Each boom of a robot arm stands on a 40 mm shaft that turns with it, in a bearing block at either end. Between boom and bearing, something must pass on the clamping force and give the bearing's seal a surface to run on.

Positions along the shaft, from the boom's abutment:
- 0 mm: flat steel abutment in a recess of 85 mm diameter.
- 68 mm: inner face of the fixed bearing block. Nothing larger than the seal's lip may enter it.
- 69 to 77 mm: seal for a 50 mm running surface.
- 78 mm: a shim of 40 x 50 mm, then the bearing's inner ring.

An end screw clamps the stack with about 40 kN. The shaft slides in freely, and must then be locked against turning in this part. The air is dusty. The robot has four such places, so 160 are needed a year.

Clamping force and seal surface both lie round the shaft, so one stepped sleeve does both jobs. It is turned from C45 tube, with a 40.1 mm bore that slides over the shaft.

It is 78 mm long, from the abutment to the shim. The last 18 mm are 50 mm in diameter, for the seal, with a 1 mm chamfer that leads the lip on. The rest is 64 mm. That gives a broad foot on the abutment, and ends 8 mm before the fixed block, so nothing rubs.

Turning alone would not make the seal's surface good enough for dusty air: C45 has about 200 HB, where a lip in dust needs 55 HRC, and the tool leaves a fine spiral that carries grease out or dust in. So the last 13 mm, from 65 mm on, are induction-hardened to at least 55 HRC, 1 mm deep, and then plunge-ground to Ra 0.2 to 0.8. The wheel moves only inward, which leaves no spiral, and stays 5 mm clear of the step, so the corner needs no undercut. The wall is only 5 mm thick here and can warp in hardening, so the bore is finished afterwards, and the grinding is done on a mandrel in it. Paint is kept off the ground surface, off the bore, where it would jam the shaft, and off both end faces, where it would creep and slacken the clamped stack.

The thin end sets the stress. Its chamfers leave a face from 41.1 to 48 mm in diameter: 40,000 / (π/4 x (48² - 41.1²)) = 83 MPa, low for C45.

The thick part's wall is 12 mm, enough for an M6 set screw that locks the shaft. It sits 42 mm from the abutment, in the open between boom and block, where a key can reach it.

CAD program (CadQuery, mm):

```python
"""Foot spacer."""

import cadquery as cq

LEAD_IN = 0.5
CHEEK_X = 100
SHAFT_D = 40
BEARING_T = 19
SEAL_D = 50
SHIM = (50, 1)
CAP_SUNK = 3
PIVOT_END = CHEEK_X - CAP_SUNK
BLOCK_X = 175
BLOCK_SEAT = 20
RETAINER_T = 10
SPACER_D = 64
SPACER_GRUB = 42

length, step = BLOCK_X + BLOCK_SEAT - BEARING_T - SHIM[1] - PIVOT_END, BLOCK_X - RETAINER_T - 8 - PIVOT_END
# The seal's surface, from z = 65 to the thin end, is induction-hardened to 55 HRC, then plunge-ground to Ra 0.2 to 0.8
tube = (
    cq.Workplane("XY")
    .circle(SPACER_D / 2)
    .extrude(step)
    .faces("<Z or >Z")
    .edges()
    .chamfer(1)
    .faces(">Z")
    .workplane()
    .circle(SEAL_D / 2)
    .extrude(length - step)
    .faces(">Z")
    .edges()
    .chamfer(1)
    .faces(">Z")
    .workplane()
    .hole(SHAFT_D + 0.1)
    .faces("<Z or >Z")
    .edges(cq.selectors.RadiusNthSelector(0))
    .chamfer(LEAD_IN)
)

screw = cq.Workplane("YZ", origin=(0, 0, SPACER_GRUB)).circle(6 / 2).extrude(SPACER_D / 2)

result = tube.cut(screw)
```
